Users watch plates being moved through an opening in a laboratory machine's plastic front. This part closes it. Datum: the opening's middle X = 0, bench Z = 0.

- Opening: lower edge at Z = 160, 240 mm wide there. The sides lean outward by 5 degrees, the top is an arc of 640 mm radius with its crown at Z = 247, and the corners have a 5 mm radius.
- It is fitted from behind, against the back of the front's 3.5 mm wall, and stays there for good. Beyond the opening's sides and top that back is flat for only 2.5 mm, and then curves away toward the user; below the opening it stays flat.
- A circuit board behind the front reaches up to Z = 142.
- Clear, flat, and stiff enough not to rattle or give under a finger.
- Dry room; it carries no load except a hand's touch.
- 150 a year, with no tool cost.

Nothing here needs a formed shape, so a flat pane cut by laser is the cheapest answer, and it needs no tool. Acrylic is clear and leaves the laser with a smooth, glossy edge.

The outline follows the opening and is about 4 mm larger all round. That gives a lap for adhesive behind the wall and hides the edge from the user. At the sides and the top only the inner 2.5 mm of the lap touches the wall; from there a gap opens to about 0.2 mm at the pane's edge, so the adhesive must be one that fills it. The corners grow with it, from 5 to 9 mm. The lower edge lies at Z = 156, 14 mm above the circuit board.

The pane is 2 mm thick. It is held along its whole edge and only has to resist a touch. There are no screw holes, from which acrylic would tend to crack.

The part in CadQuery (millimetres):

```python
"""Window, where it stands in the machine: Y points toward the user, and the front face of the wall round the opening is at Y = 538."""

import math
import cadquery as cq

SHELL_WALL = 3.5
RECESS_Y = 538
RECESS_APEX = 252
RECESS_ARCH = 640
RECESS_HALF = 119
RECESS_TAPER = 5
WINDOW_LOW = 160
PANE_T = 2


def arch(y, thickness, half, apex, radius, low, corner, taper=0):
    """An upright plate with its front at y: arched on top, with sides that spread upward by taper degrees."""
    spread = (apex - low) * math.tan(math.radians(taper))
    plane = cq.Plane.named("XZ", origin=(0, y, 0))
    disc = cq.Workplane(plane).center(0, apex - radius).circle(radius).extrude(thickness)
    return (
        cq.Workplane(plane)
        .polyline([(-half, low), (half, low), (half + spread, apex + 1), (-half - spread, apex + 1)])
        .close()
        .extrude(thickness)
        .intersect(disc)
        .edges("|Y")
        .fillet(corner)
    )


def window_plate(y, thickness, grow):
    return arch(y, thickness, RECESS_HALF + 1 + grow, RECESS_APEX - 5 + grow, RECESS_ARCH, WINDOW_LOW - grow, 5 + grow, RECESS_TAPER)


window = window_plate(RECESS_Y - SHELL_WALL, PANE_T, 4)

result = window
```
